Above each hip servo in our robot's torso there is a shallow gap that leaves the servo's back open to fingers and loose leads. Please close it in with a guard: two per robot, eight a year.

Datum: the servo's output axis, on the face of its upper tabs; u toward its tail, v sideways.

- The next tray's underside is 7.6 mm up, and the guard must not touch it. The tray has a cable opening over the servo, from u = -13 to 67 and from 11 mm inboard of the axis to 13 mm outboard.
- The servo runs from u = -13 to 48.1 and is 40.2 mm wide. Its raised middle, 27 mm wide and 2.8 mm high, reaches u = 41.5.
- M2.5 threads in the tabs at (26, ±17.3); screws with 6 mm washers are available.
- A circuit board stands 21.9 mm inboard of the axis.

It carries no load beyond knocks. Keep liquid threadlocker away from plastics.

A guard with no load can be light plastic: ABS, printed on the face that lies on the servo, with no supports.

It is 7.0 mm high, which leaves 0.6 mm under the tray. In plan it is 65.1 x 42 mm, just over the servo's outline and inside the circuit board. A pocket 29 mm wide takes the servo's raised middle. A slot right through, open at the nose, would not close the gap: the servo's back would stay open over 29 mm at the nose, and from above through the tray's 24 mm wide cable opening. So the pocket has a roof 1 mm thick with its underside 3.6 mm up, which clears the raised middle by 0.8 mm and prints as a 29 mm bridge, and the nose has a wall 4.6 mm high from u = -15 to -13.

Above 4.6 mm only a rim is left, up to 4 mm thick along the sides and 2 mm at the tail. The step makes a floor for the screws, and the rim is cut away over 6.6 mm so that the 6 mm washers fit. The washers spread the clamping force on the print, and the screws lock by a dry patch instead of liquid.

Four shallow flutes run down each side.

The part in CadQuery (millimetres):

```python
"""Yaw cap. Guards the back of the yaw servo, and stays clear of the tray over it."""

import cadquery as cq

SHEET = 2.5
CLEAR = {2: 2.2, 2.2: 2.4, 2.5: 2.7, 2.9: 3.2, 3: 3.2, 4: 4.4}  # clearance hole by screw size
WASHER_D = 6
CORNER_R = 2  # outer corners, and the thickness of the nose wall and of the rim at the tail


class MEDIUM:
    length = 61.1
    nose = 13
    tab = 17.7
    face = 23.5
    horn = 28
    row = 17.3
    sides = (4, 26)
    end = 45.3
    end_row = 11


CASE_SCREW = 2.5
CASE_EDGE = 3.8  # from a case screw to the raised middle of the case
HORN_CLEAR = 0.5  # between a horn or crown and the plate beside it
LEG_X = 60
LINK_L = 180
KNEE_H = 90  # between the knee's front pivots
ROLL_FORK_H = 37
STUD_H = 6.5
ANKLE_Z = STUD_H + SHEET + ROLL_FORK_H
HIP_Z = ANKLE_Z + 2 * LINK_L + KNEE_H
YAW_W = 5
YAW_FLANGE_T = 2
YAW_DISC_T = 1.2
YAW_SEAT_TAIL = MEDIUM.length - MEDIUM.nose + 2
FLOOR_Z = HIP_Z + ROLL_FORK_H + YAW_FLANGE_T + YAW_W
YAW_Z = FLOOR_Z + YAW_DISC_T + MEDIUM.face
YAW_FLOOR_SCREWS = [(u, s * v) for u, v in ((MEDIUM.sides[1], MEDIUM.row), (MEDIUM.end, MEDIUM.end_row)) for s in (-1, 1)]
YAW_CAP_SCREWS, YAW_CAP_SEAT = YAW_FLOOR_SCREWS[:2], 4.6
YAW_CAP_ROOF = 1  # over the raised middle of the case, flush with the screws' seat
YAW_CAP_FLUTES, YAW_CAP_FLUTE_W = (-5, 11, 19, 35), 4
TORSO_W = 162
HIP_TIER = 50
COMPUTER_TRAY_Z = FLOOR_Z + HIP_TIER
YAW_CAP_H = COMPUTER_TRAY_Z - YAW_Z - MEDIUM.tab - 0.6


def span(x0, x1, y0, y1, height, z=0):
    """A block between its edges, standing on z."""
    return (
        cq.Workplane("XY", origin=((x0 + x1) / 2, (y0 + y1) / 2, z))
        .rect(abs(x1 - x0), abs(y1 - y0))
        .extrude(height)
    )


def crown_room(servo, start, height):
    """What a bracket on the tabs leaves free for the horn and the raised middle of the case."""
    half = max(servo.row - CASE_EDGE, servo.horn / 2) + HORN_CLEAR
    return span(start, servo.end - CASE_EDGE + HORN_CLEAR, -half, half, height)


half = TORSO_W / 2 - LEG_X
front = -MEDIUM.nose - CORNER_R  # the nose wall stands just ahead of the servo

flutes = (
    cq.Workplane("XY")
    .pushPoints([(u, s * half) for u in YAW_CAP_FLUTES for s in (-1, 1)])
    .rect(YAW_CAP_FLUTE_W, YAW_CAP_FLUTE_W)
    .extrude(YAW_CAP_H)
)
screws = cq.Workplane("XY").pushPoints(YAW_CAP_SCREWS).circle(CLEAR[CASE_SCREW] / 2).extrude(YAW_CAP_H)
# a pocket, closed by the roof and the nose wall
pocket = crown_room(MEDIUM, -MEDIUM.nose, YAW_CAP_SEAT - YAW_CAP_ROOF)
seat = span(
    front, YAW_SEAT_TAIL - CORNER_R, YAW_CAP_FLUTE_W - half, half - YAW_CAP_FLUTE_W, YAW_CAP_H, YAW_CAP_SEAT
)
washers = (
    cq.Workplane("XY", origin=(MEDIUM.sides[1], 0, YAW_CAP_SEAT))
    .rect(WASHER_D + 0.6, 2 * half)
    .extrude(YAW_CAP_H)
)

result = (
    span(front, YAW_SEAT_TAIL, -half, half, YAW_CAP_H)
    .edges("|Z")
    .fillet(CORNER_R)
    .cut(flutes)
    .cut(screws)
    .cut(pocket)
    .cut(seat)
    .cut(washers)
)
```
